Two lithium cells keep a robot's encoders counting. A fitter should be able to take them out with their circuit board, without touching the main connector beside them. This part closes the opening and carries all of it. Datum: the opening's centre.

- Opening: 54 mm wide, 114 mm high, in a 4 mm steel plate with four M4 threads on 40 × 126 mm. A foam gasket goes between.
- The neighbouring connector's flange begins 41.5 mm to the left, seen from inside.
- Two cells, 14.5 mm in diameter and 50 mm long, upright, each in a clip whose M4 screw lies 12.75 mm beside the cell's centre. The screw reaches 4 mm past the clip.
- A board 48 mm square, with holes on 40 × 40 mm, on M3 spacers with 4 mm studs.
- Everything must pass the opening.

Number needed: 150 a year.

Screws and studs all reach 4 mm, so a 4 mm plate takes them in full and leaves nothing standing out of the outer face. Steel gives the M3 and M4 threads enough hold at that depth.

The plate is 66 × 138 mm, which covers the opening by 6 mm at the sides and 12 mm at top and bottom, where the four 4.5 mm screw holes lie. To the connector's flange 8.5 mm remain.

Inside, the board sits at the top, centred 30 mm up, with 3 mm of room to the opening on three sides. The cells stand side by side below it, 30 mm apart. Both clip screws fit into the gap between them because one is set 12 mm higher than the other. Ten millimetres between cells and board are left for the leads.

It is laser cut, then tapped and zinc plated. The tapped holes go right through, so dust is kept out there only by the screws that fill them.

The part in CadQuery (millimetres):

```python
"""Battery cover. The opening's centre is at x 25, y 96; y points up, and z inward from the outer face."""

import cadquery as cq

CLEAR = {2: 2.4, 2.5: 2.9, 3: 3.4, 4: 4.5, 5: 5.5, 6: 6.6, 8: 9, 10: 11}

SHEET = 4
BOARD_AT = (25, 126)
BOARD_SCREWS = (40, 40)
CELL_AT = [(10, 67), (40, 67)]
CELL_D = 14.5
HATCH_AT = (25, 96)
HATCH = (66, 138)
HATCH_SCREWS = (40, 126)
CLAMP_REACH = 5.5
CELL_SCREWS = [(y + side * (CELL_D / 2 + CLAMP_REACH), z + side * 6) for (y, z), side in zip(CELL_AT, (1, -1))]

cover = (
    cq.Workplane("XY", origin=(*HATCH_AT, 0))
    .rect(*HATCH)
    .extrude(SHEET)
    .edges("|Z")
    .fillet(5)
)

cover = (
    cover.faces(">Z")
    .workplane(origin=(*HATCH_AT, SHEET))
    .rect(*HATCH_SCREWS, forConstruction=True)
    .vertices()
    .hole(CLEAR[4])
)

# clamp screws
cover = cover.faces(">Z").workplane(origin=(0, 0, SHEET)).pushPoints(CELL_SCREWS).hole(4)

# board spacers
cover = (
    cover.faces(">Z")
    .workplane(origin=(*BOARD_AT, SHEET))
    .rect(*BOARD_SCREWS, forConstruction=True)
    .vertices()
    .hole(3)
)

result = cover
```
